A 4 mm sensor lead runs along the inside corner of each fork of a pallet truck, between the steel deck above and the steel side wall. It must be held up there and shielded from splinters and broken boards. Guides start at 105, 275, 445, 615 and 965 mm from the fork's heel. The lead's plug, about 10 mm across, has to pass through them when a lead is replaced. At the last place a moving plate, 11 mm from the wall, rises to 14.5 mm below the deck. With five in each fork, 2,000 are used a year.

The guide must let a 10 mm plug through yet hang less than 14.5 mm below the deck. A tube of 14 outside with a 1.5 wall has an 11 mm bore and satisfies both. Its round flank also curves away from the moving plate, where a square section would put a corner.

A closed tube shields the lead on every side, and a fitter can push a new lead through from one end. An open clip would do neither. I make each one 80 long, which leaves 90 mm of free lead between the first four, too short for a light lead to sag.

S235 tube is sawn to length, tumbled and welded to the deck, then coated with the fork. At 2,000 a year the part should need little handling, and a saw cut is all the shaping it gets. The tumbling can't be left out: the saw leaves a burr in the bore that would cut the lead's jacket and catch the plug, which has only 0.5 mm of room all round. It is done in bulk, with stones small enough to run through the bore.

CAD program (CadQuery, mm):

```python
"""Lead guide."""

import cadquery as cq

GUIDE_D = 14
GUIDE_T = 1.5
GUIDE_L = 80

result = (
    cq.Workplane("XY")
    .circle(GUIDE_D / 2)
    .circle(GUIDE_D / 2 - GUIDE_T)
    .extrude(GUIDE_L)
)
```
